- A shelf for a drone's avionics: four boxes on sticky pads, 160 g together, and a bare circuit board on posts.
- Datum: the shelf's centre; x right, y forward.
- Stands on eight M3 standoffs at (±72, ±105) and (±72, ±139).
- Board posts, M3: x = 26 and 72, y = -58 and 34.
- Aerial holder: hooks over a rear edge at y = -145, with M3 screws at (-6, -138) and (22, -138).
- Compass mast: M3 at (0, 105) and a 3 mm dowel at (0, 111.5) that sets its heading.
- Leads up to 4.5 mm thick drop through between x = 27 and 56, at y = -74.
- Room: live battery sockets stand at x = ±79, and padded batteries at y = ±145.5.
- Under a canopy, with vibration. Ten a year.

A bare board, a compass and live sockets as neighbours all ask for a shelf that neither conducts nor is magnetic. Phenolic laminate meets both needs and stays flat. At 2 mm it carries these light boxes on eight standoffs. A router cuts outline and holes in one setting from plain sheet, with no tooling.

The plate is 156 x 290 mm. That leaves 1 mm to the sockets on either side and 0.5 mm to the batteries' pads, and puts the rear edge where the aerial holder hooks on. The outermost screw holes keep 4.3 mm of material to the edge.

Screw holes are 3.4 mm for M3, except the mast's. Its dowel hole is only 3.1 mm, since its play turns directly into heading error. The mast's screw hole is 3.1 mm too: at 3.4 mm it would have 0.4 mm of play just 6.5 mm from the dowel, and the compass could stand 2.2° off either way. At 3.1 mm an M3 screw still passes, and the error falls to 0.9°. One slot, 48 x 12 mm, centred at (46, -74), lets all the falling leads through side by side. It has spare length at both ends. The corners are rounded to 3 mm.

The model, in build123d:

```python
"""Centre plate."""

from build123d import *

CROSS_Y = 122
LAMINATE = 2
M3_CLEAR = 3.4
CLAMP_BOLT = 17
DOWEL_HOLE = 3.1  # also for the mast's screw, whose play would turn the compass
DECK_CLAMPS = (72, 173)
DECK_BOLTS = (CROSS_Y - CLAMP_BOLT, CROSS_Y + CLAMP_BOLT)
DECK_Y = 145
CENTRE_X = 78
WIRE_SLOT = (46, -74, 48, 12)
MAST_Y = 105
MAST_DOWEL = 6.5
BOARD_AT = (49, -12)
BOARD_HOLES = (23, 46)
AERIAL_X = 8
AERIAL_SCREW = 14
QUARTERS = [(a, b) for a in (-1, 1) for b in (-1, 1)]
BOARD_POSTS = [(BOARD_AT[0] + a * BOARD_HOLES[0], BOARD_AT[1] + b * BOARD_HOLES[1]) for a, b in QUARTERS]
AERIAL_SCREWS = [(AERIAL_X + s * AERIAL_SCREW, -DECK_Y + 7) for s in (-1, 1)]

with BuildPart() as plate:
    with BuildSketch():
        RectangleRounded(2 * CENTRE_X, 2 * DECK_Y, 3)
        with Locations(*[(a * DECK_CLAMPS[0], b * y) for a, b in QUARTERS for y in DECK_BOLTS], *BOARD_POSTS, *AERIAL_SCREWS):
            Circle(M3_CLEAR / 2, mode=Mode.SUBTRACT)
        with Locations((0, MAST_Y), (0, MAST_Y + MAST_DOWEL)):
            Circle(DOWEL_HOLE / 2, mode=Mode.SUBTRACT)
        with Locations(WIRE_SLOT[:2]):
            SlotOverall(*WIRE_SLOT[2:], mode=Mode.SUBTRACT)
    extrude(amount=LAMINATE)

result = plate.part
```
